Each finger of a powered hand is closed by a nut drawn along a turning screw. Design the screw. Heights are from the upper face of its gear wheel.

- The wheel is 2.5 mm wide with a 4 mm bore, and brings 71 mNm.
- A thrust bearing, 4 mm bore and 4 mm high, stands on the wheel and takes the finger's pull.
- Above it is a fixed bush with a 4.03 mm bore, whose top is at 6 mm. When the finger opens, the screw must hang on that top by a bought clip 0.6 mm thick.
- The bronze nut has an M4 x 0.7 thread 7.5 mm long. Its lower end travels between 8 and 32 mm. Above the thread it has room for the screw, up to 29.8 mm from that end.
- Pull: 230 N from the drive, 360 N when the fingertip is loaded. The screw must hold both with the motor off.
- 2,000 a year.

A single-start M4 x 0.7 thread climbs at about 3.6 degrees, shallow enough to lock itself when greased in bronze. I turn the screw from 303 stainless, with seats, groove and thread in one chucking on a centre, so that the thread runs true to the bearing.

The lower end has a head of 5.5 mm. The wheel is pressed on against it, on a 4.02 mm seat, so the pull goes from head to wheel to bearing and doesn't depend on the press fit. The journal above is 3.99 mm and slides through bearing and bush.

The clip's groove begins level with the bush's top. It is 3.2 mm across and 0.7 mm wide, which leaves the clip 0.1 mm of play. It is a narrow place in the pull's path: 360 N on 8 mm² is 45 MPa, which 303 bears easily. The thread ends at 37.5 mm, 0.3 mm short of the end of the closed nut's room, and the open nut still has about 5 mm of engagement.

The model, in build123d:

```python
"""Lead screw. The gear wheel's upper face is at z = -70."""

from build123d import *

SCREW_D = 4
SCREW_TOP = -32.5
CENTRE_HOLE = 1.6
SHELF_TOP = -64.5
BUSH_FLANGE = (6.6, 0.8)
BUSH_SEAT = SHELF_TOP - 0.3
CLIPS = {3.2: 7, 2.3: 6}
CLIP_GROOVE = 0.7
GEAR_TOP = -70
GEAR_W = 2.5
BUSH_TOP = BUSH_SEAT + BUSH_FLANGE[1]
SCREW_CLIP, MOTOR_CLIP = CLIPS


def lead_screw_profile():
    """(radius, z) from the head up: wheel seat, journal, the clip's groove, thread."""
    head, r, groove = GEAR_TOP - GEAR_W, SCREW_D / 2, BUSH_TOP + CLIP_GROOVE
    return [(2.75, head - 0.8), (2.75, head), (r + 0.01, head), (r + 0.01, GEAR_TOP - 0.4), (r - 0.005, GEAR_TOP), (r - 0.005, BUSH_TOP), (SCREW_CLIP / 2, BUSH_TOP), (SCREW_CLIP / 2, groove),
            (r, groove), (r, SCREW_TOP - 0.5), (r - 0.5, SCREW_TOP)]


profile = lead_screw_profile()
with BuildPart() as screw:
    with BuildSketch(Plane.XZ):
        Polygon((0, profile[0][1]), *profile, (CENTRE_HOLE / 2, SCREW_TOP), (0, SCREW_TOP - CENTRE_HOLE / 2), align=None)
    revolve(axis=Axis.Z)

result = screw.part
```
